- Seals the battery lid on the foot of an industrial robot against grinding dust and splashed water (IP54).
- Lid: flat steel plate, 108 × 126 mm, corners of 6 mm radius.
- Opening behind it: 84 × 96 mm, corners of 8 mm radius, on the same centre, in a milled iron face.
- Four M4 screws on a 96 × 112 mm rectangle pass through the joint.
- The lid is to stand 0.8 to 0.9 mm off the iron face when tight.
- It is opened every few years to change cells, and must come away whole.
- Some oil and grease on hands and tools.
- 500 a year.

A flat joint with four screws and a stiff lid needs only a flat gasket. NBR stands the oil and grease. At 1 mm thick it closes to about 0.85 mm, a squeeze of 15%, which keeps the lid at the wanted distance.

The outline follows the lid and the window follows the opening, so nothing hangs into the battery space. That leaves bands 12 mm wide at the sides and 15 mm at top and bottom, wide enough to lift off in one piece. The screw holes are 4.5 mm, with 3.75 mm of rubber left to the outer edge.

It is cut from sheet in one stroke, with no moulded lip. The shape is symmetrical, so it can't be fitted the wrong way round.

The model, in build123d:

```python
"""Lid gasket."""

from build123d import *

CLEAR = {3: 3.4, 4: 4.5, 5: 5.5, 6: 6.6, 8: 9, 10: 11}
GASKET = 1


def grid(w, h):
    return [(w / 2, h / 2), (-w / 2, h / 2), (-w / 2, -h / 2), (w / 2, -h / 2)]


SIDE_WINDOW = (84, 96)
LID = (108, 126)
LID_SCREWS = grid(96, 112)
size = LID
window = SIDE_WINDOW
places = LID_SCREWS
screw = 4

with BuildPart() as gasket:
    with BuildSketch():
        RectangleRounded(*size, 6)
        RectangleRounded(*window, 8, mode=Mode.SUBTRACT)
        with Locations(*places):
            Circle(CLEAR[screw] / 2, mode=Mode.SUBTRACT)
    extrude(amount=GASKET)

result = gasket.part
```
